We need a fixed axle for a crawler's track roller. All positions are from the roller's middle.

- Two 6204 bearings, 20 mm bore, sit from 14 to 28 mm on each side.
- Between their inner rings is a loose spacer, 28 mm long with a 20.2 mm bore.
- Outside each is a seal ring of 19.95 mm bore, pressed on.
- The frame's walls lie from 36 to 44 mm. Each has a slot 20.4 mm wide, open downward, so that the finished roller goes in from below.
- A 32 mm cap, 5 mm thick, bears on each wall's outer face and must draw the walls inward onto the seal rings. Its countersunk M6 screw is 16 mm long.

If the machine rides over an edge, one roller can carry 5.5 kN. The axle does not turn. Mud and water surround its ends. Make 1,200 a year.

The caps can only pull the walls together if they touch the walls before the axle. So the axle is 87 mm long, 0.5 mm short of each outer face. An M6 thread in each end, 15 mm deep, takes the 10.5 mm of screw that passes the cap and the gap.

The diameter is 19.98 mm throughout: a close fit in the bearings, and a press fit in the seal rings. No shoulder is needed, since the clamped stack locates everything. Chamfers of 1 mm start the rings.

Under 5.5 kN the bending moment is 2,750 N x 19 mm = 52 N·m, taking the walls' middles as supports. That is 67 MPa in the solid section, as the threads end inside the seal rings' length. It is turned from 42CrMo4, induction hardened, ground to size and blackened.

CAD program (CadQuery, mm):

```python
"""Roller axle. It lies in both walls of the frame. Its caps draw them onto the seal rings, and so clamp rings, bearings and spacer."""

import cadquery as cq

SMALL = 20
LEAD = 1
END_PLAY = 0.5
AXLE_PLAY = 0.02
ROLLER_THREAD = (6, 15)
FRAME_IN = 36
FRAME_T = 8

half = FRAME_IN + FRAME_T - END_PLAY

result = (
    cq.Workplane("XY")
    .cylinder(2 * half, (SMALL - AXLE_PLAY) / 2)
    .edges("%CIRCLE")
    .chamfer(LEAD)
    .faces(">Z")
    .workplane()
    .hole(*ROLLER_THREAD)
    .faces("<Z")
    .workplane()
    .hole(*ROLLER_THREAD)
)
```
